Four pivots in a balancing linkage each need a pin, 160 a year. The arm's hub turns on two plastic bushes of 20 mm bore and 20 mm length, and measures 59.6 mm over their flanges. It sits in a fork of two plates 60 mm apart, 6 mm thick at one end of the arm and 10 mm at the other, with 11 mm holes for M10 × 25 bolts. A gas spring loads the worst pivot with up to 3.4 kN while the arm swings through 67°. No grease is allowed near patients.

The pin doubles as the fork's spacer. Cut to 60 mm, it is clamped between the plates by a bolt at each end, and leaves the 59.6 mm hub 0.4 mm of end play however hard the bolts are tightened.

M10 threads are 21 mm deep at both ends. Through the thinner plate a bolt enters 19 mm, so it clamps before it bottoms.

Each bush carries 1.7 kN at 1,700 / (20 × 20) = 4.3 MPa, and the threaded section bends at about 27 MPa. Stainless 303 is ample for that. It also gives the dry bushes a surface that won't rust, and it turns and taps easily. The 0.6 mm chamfers let the pin enter the bushes without shaving them.

The model, in CadQuery:

```python
"""Arm pin."""

import cadquery as cq

PITCH = {3: 0.5, 4: 0.7, 5: 0.8, 6: 1, 8: 1.25, 10: 1.5, 12: 1.75}
TAP_DRILL = {3: 2.5, 4: 3.3, 5: 4.2, 6: 5, 8: 6.8, 10: 8.5, 12: 10.2}
FORK_HALF = 30
ARM_PIN = 20


def tap(body, size, face, depth):
    """Blind threads, with the core hole running on under the tap."""
    body = body.faces(face).workplane(origin=(0, 0, 0)).hole(size, depth)
    return body.faces(face).workplane(origin=(0, 0, 0)).hole(TAP_DRILL[size], depth + 2 * PITCH[size])


def make_arm_pin():
    p = (
        cq.Workplane("XY")
        .circle(ARM_PIN / 2)
        .extrude(FORK_HALF, both=True)
        .edges("%CIRCLE and (>Z or <Z)")
        .chamfer(0.6)
    )
    for side in (">Z", "<Z"):
        p = tap(p, 10, side, 21)
    return p


result = make_arm_pin()
```
